This arm joins the hub of a spraying drone to a fork that carries two rotors, which together lift with 300 N at 970 mm from the hub's centre, the datum for all distances here. Two hub plates 41.3 mm apart hold its root with M5 screws at 108, 148, 188 and 228 mm and 6 mm dowels at 128 and 208 mm, all on the centreline and threaded or pressed into an insert glued inside the arm from 95 to 262 mm; the fork's socket, 31.95 x 41.48 mm with 5.1 mm corners, is glued over it from 425 to 461 mm, with M4 cross-bolts at 436 mm (11 mm above the axis) and 450 mm (11 mm below). Two 10 mm cable sleeves run through it, a lead enters from below by an 8 mm grommet hole at 396 mm, 6.5 mm off centre, it lives in rain and crop chemicals, arms must interchange, and we need 800 a year.

The fork's socket and the gap between the plates set the outside at 31.75 x 41.28 mm. A closed box resists both bending and twist and leaves room for the cables, so the arm is sawn from rectangular 6061-T6 tube, 366 mm long, and anodised.

The wall is 1.6 mm. Where the insert ends, the moment is 300 N x 708 mm = 212 N m, which gives about 88 MPa. At the 8 mm lead hole, drilled through the bottom wall only, the moment has fallen to 172 N m but the section is weaker, so the stress is still about 85 MPa. Both are far below yield, which is at least 240 MPa. But lift pulls on the bottom wall, and the edge of the lead hole sees about 2.5 times the stress around it, some 210 MPa at full thrust. That is still below yield, but a crack would start there, so the hole's edge must be deburred and free of nicks.

The screw holes are 5.5 mm clearance. The dowels locate the arm, so their holes are 6.03 mm, reamed on the mill in one set-up to a position of 0.02 mm; a drill jig would scatter too much for arms to interchange. The fork's bolt holes are 4.5 mm, and a jig is good enough for them.

The part in FreeCAD (millimetres):

```python
"""Inner arm. Along x, measured from the hub's centre."""

import FreeCAD as App
import Part
from FreeCAD import Vector

FORK_R = 516
CLEAR = {3: 3.4, 4: 4.5, 5: 5.5, 6: 6.1, 10: 10.2}   # clearance drills by thread size; this part uses those for M4 and M5
Y = Vector(0, 1, 0)
Z = Vector(0, 0, 1)
ARM_W, ARM_H, ARM_WALL, ARM_CORNER = 31.75, 41.275, 1.6, 5
ARM_FROM, ARM_TO = 95, 461
ROOT_SCREWS_AT = (108, 148, 188, 228)
ROOT_PINS_AT = (128, 208)
ROOT_PIN_D = 6
DRAIN_AT = (396, 6.5)
DRAIN_D = 8
FORK_BOLTS = ((-80, 11), (-66, -11))


def rounded_bar(w, h, corner):
    """A solid bar along the arm, its long edges rounded."""
    length = ARM_TO - ARM_FROM
    bar = Part.makeBox(length, w, h, Vector(ARM_FROM, -w / 2, -h / 2))
    return bar.makeFillet(corner, [e for e in bar.Edges if e.BoundBox.XLength > length / 2])


def drill(shape, points, way, d, depth):
    return shape.cut([Part.makeCylinder(d / 2, depth, Vector(*p), way) for p in points])


ROOT_PIN_FIT = ROOT_PIN_D + 0.03

arm = rounded_bar(ARM_W, ARM_H, ARM_CORNER).cut(
    rounded_bar(ARM_W - 2 * ARM_WALL, ARM_H - 2 * ARM_WALL, ARM_CORNER - ARM_WALL))
arm = drill(arm, [(r, 0, ARM_H / 2) for r in ROOT_SCREWS_AT], -Z, CLEAR[5], ARM_H)
arm = drill(arm, [(r, 0, ARM_H / 2) for r in ROOT_PINS_AT], -Z, ROOT_PIN_FIT, ARM_H)
arm = drill(arm, [(FORK_R + x, ARM_W / 2, z) for x, z in FORK_BOLTS], -Y, CLEAR[4], ARM_W)
arm = drill(arm, [(*DRAIN_AT, 0)], -Z, DRAIN_D, ARM_H)

result = arm
Part.show(result)
```
